Two limit switches on a tilting machine each need a seat on the outside of a side wall; one pad per switch, 400 a year.

The switch must sit at the right height for its roller. The cam that works it turns in a plane 36 to 42 mm from the wall, and the roller's band starts 10 mm above the switch's base and is 6 mm wide.

With x measured radially from the pivot and y across, the switch's base covers x = 72 to 112 and y = -20 to 24. Two M4 x 50 screws at 80, -12 and 104, 16 pass through its 40 mm height. A round bearing flange of 62.5 mm radius sits on the pivot. The wall's inner side is not accessible for nuts.

Only the lever's light spring force acts on it. Welding shop.

Height is what this pad is for. At 25.4 mm the roller runs between about 35.5 and 41.5 mm from the wall, within a millimetre of the cam's band. That is a stock thickness of flat bar, so the piece is simply sawn, and its faces need no milling for a switch with an adjustable lever.

The outline is the switch's own, 40 x 44 mm, so the base is supported everywhere. It starts 72 mm from the pivot, which leaves 9.5 mm to the bearing's flange for the weld.

The screws reach 10 mm into the pad. The M4 threads are therefore blind and 12 mm deep, and nothing has to be reached from behind the wall. They are tapped after welding, so heat and spatter cannot spoil them. S235 welds to the wall without preparation.

The part in build123d (millimetres):

```python
"""Switch pad."""

from build123d import *

CUT = Mode.SUBTRACT
X, Y, Z = (1, 0, 0), (0, 1, 0), (0, 0, 1)
PITCH = {3: 0.5, 4: 0.7, 5: 0.8, 6: 1.0, 8: 1.25, 10: 1.5, 12: 1.75}
BLOCK_T = 25.4
SWITCH_X = (72, 112)
SWITCH_Y = (-20, 24)
SWITCH_SCREWS = [(80, -12), (104, 16)]
SWITCH_THREAD = 12


def block(x0, x1, y0, y1, z0, z1, r=0, along=Axis.Z, mode=Mode.ADD):
    """A box between these faces; r rounds its edges along one axis."""
    solid = Solid.make_box(x1 - x0, y1 - y0, z1 - z0, Plane(origin=(x0, y0, z0)))
    add(solid.fillet(r, solid.edges().filter_by(along)) if r else solid, mode=mode)


def barrel(d, a, b, places=((0, 0),), axis="z", mode=Mode.ADD, to_d=None):
    """Cylinders (cones, with to_d) from a to b along an axis; places are the other two coordinates."""
    way = Vector({"x": X, "y": Y, "z": Z}[axis]) * (1 if b > a else -1)
    starts = [Plane({"x": (a, u, v), "y": (u, a, v), "z": (u, v, a)}[axis], z_dir=way) for u, v in places]
    add([Solid.make_cone(d / 2, to_d / 2, abs(b - a), p) if to_d else Solid.make_cylinder(d / 2, abs(b - a), p) for p in starts], mode=mode)


def bore(d, a, b, places=((0, 0),), axis="z"):
    barrel(d, a, b, places, axis, CUT)


def tap_depths(d, thread):
    """Depth of a blind hole for this much thread, and of its drill's point."""
    return thread + 2 * PITCH[d], (d - PITCH[d]) * 0.3


def blind_tap(d, face, thread, places=((0, 0),), axis="z"):
    """Tapped holes from a face; the sign of thread is the way in."""
    way, (depth, point) = thread / abs(thread), tap_depths(d, abs(thread))
    bore(d, face, face + thread, places, axis)
    bore(d - PITCH[d], face, face + way * depth, places, axis)
    barrel(d - PITCH[d], face + way * depth, face + way * (depth + point), places, axis, CUT, 0.01)


with BuildPart() as pad:
    block(*SWITCH_X, *SWITCH_Y, 0, BLOCK_T)
    blind_tap(4, BLOCK_T, -SWITCH_THREAD, SWITCH_SCREWS)

result = pad.part
```
